A washing robot's battery stands on a sheet tray, under a lid that the crew opens by hand to swap it. Four of these parts carry the lid and keep the battery from sliding sideways.

Measure from the tray's upper face and the battery's middle. The lid's underside is 183.1 mm up. Tray (2.3 mm thick) and lid (1.9 mm) have 5.5 mm holes at 72 mm to either side, 72.5 mm ahead and 73.5 mm behind. The battery is 130 mm wide, 195 mm long and weighs 4.5 kg; it must lift straight out past them.

When the robot is carried on its side, the battery leans on two of them with 44 N. Some spray gets in, and it can be 70 °C in there. We need 200 a year.

The room beside the battery sets the thickness. Its side is 65 mm from the middle and the holes are at 72 mm, so a 12 mm bar leaves 1 mm of play. That is enough to lift the battery out, and too little for it to slide far.

Strength hardly matters. Nothing but the pillars holds the lid, so count each as held at its foot only. With 22 N spread along each of two pillars, the bending there is at most about 22 × 183 / 2 = 2,000 N·mm, or 12 MPa. Aluminium 6061-T6 is light and doesn't rust.

Both ends are threaded M5 to suit the holes, 14 mm deep. One takes a screw from below the tray; the other takes a thumb screw, so the lid opens without tools.

The bar keeps its drawn surface. It is only faced to 183.1 mm, chamfered and tapped on the lathe. All four must match in length, or the lid rocks.

The part in CadQuery (millimetres):

```python
"""Pillar, drawn about its own axis; z = 0 is the tray's upper face."""

import cadquery as cq

THIN = 1.9
LIGHT = 2.28
PLATE = 4.76
LEAD = 0.5  # lead-in chamfer of bores and shaft ends
RAIL_LOW = 30
TRAY_T = LIGHT
TRAY_Z = RAIL_LOW + PLATE + TRAY_T  # its upper face
LID_Z = 222
PILLAR_D = 12
PILLAR_THREAD = 14
PILLAR_L = LID_Z - THIN - TRAY_Z


def make_pillar():
    return (
        cq.Workplane("XY")
        .circle(PILLAR_D / 2)
        .extrude(PILLAR_L)
        .edges("%CIRCLE")
        .chamfer(LEAD)
        .faces("<Z")
        .workplane()
        .hole(5, PILLAR_THREAD)
        .faces(">Z")
        .workplane()
        .hole(5, PILLAR_THREAD)
    )


result = make_pillar()
```
